We need a plate to show the maker's name and ratings on top of a lathe headstock. It lies on a painted cylinder of 100 mm diameter, whose free length there is 80 mm. Two grooved pins hold it, with 2 mm shanks and 3.5 mm heads, driven into holes 55 mm apart round the arc and centred on the top. Leave a clear field of at least 45 mm round the arc by 30 mm along the cylinder between the heads. It carries no load, but sees dust, chips and wiping hands, so nothing should catch a sleeve. 600 a year.

Soft aluminium sheet, 0.5 mm thick, is laser cut and rolled to lie on the 100 mm cylinder. It does not rust, and at this thickness it follows the curve and leaves little edge to catch.

The plate measures 60 mm round the arc and 35 mm along the cylinder. That puts each pin 2.5 mm from an end and leaves 51.5 mm between the heads, more than the field asked for. The holes are 2.4 mm for the 2 mm shanks, which takes up small errors in rolling and drilling while the 3.5 mm heads still cover them. Corners are rounded to 2 mm for the sake of sleeves and fingers.

CAD program (CadQuery, mm):

```python
"""Name plate."""

from math import cos, degrees, sin
import cadquery as cq

BARREL_D = 100
PLATE_W = 35
PLATE_L = 60
PLATE_T = 0.5
PLATE_HOLE = 2.4
PLATE_CORNER = 2
RIVET_L = 5
RIVET_SPAN = 55
PLATE_R = (BARREL_D + PLATE_T) / 2
RIVET_ANGLE = degrees(RIVET_SPAN / 2 / PLATE_R)

inner_r = BARREL_D / 2
outer_r = inner_r + PLATE_T
half_angle = PLATE_L / 2 / PLATE_R
s, c = sin(half_angle), cos(half_angle)

plate = (
    cq.Workplane("YZ")
    .moveTo(-inner_r * s, inner_r * c)
    .threePointArc((0, inner_r), (inner_r * s, inner_r * c))
    .lineTo(outer_r * s, outer_r * c)
    .threePointArc((0, outer_r), (-outer_r * s, outer_r * c))
    .close()
    .extrude(PLATE_W / 2, both=True)
    .edges("%LINE and (not |X)")
    .fillet(PLATE_CORNER)
)

rivet_hole = (
    cq.Workplane("XY", origin=(0, 0, outer_r))
    .circle(PLATE_HOLE / 2)
    .extrude(-RIVET_L)
)
for side in (1, -1):
    plate = plate.cut(rivet_hole.rotate((0, 0, 0), (1, 0, 0), side * RIVET_ANGLE))

result = plate
```
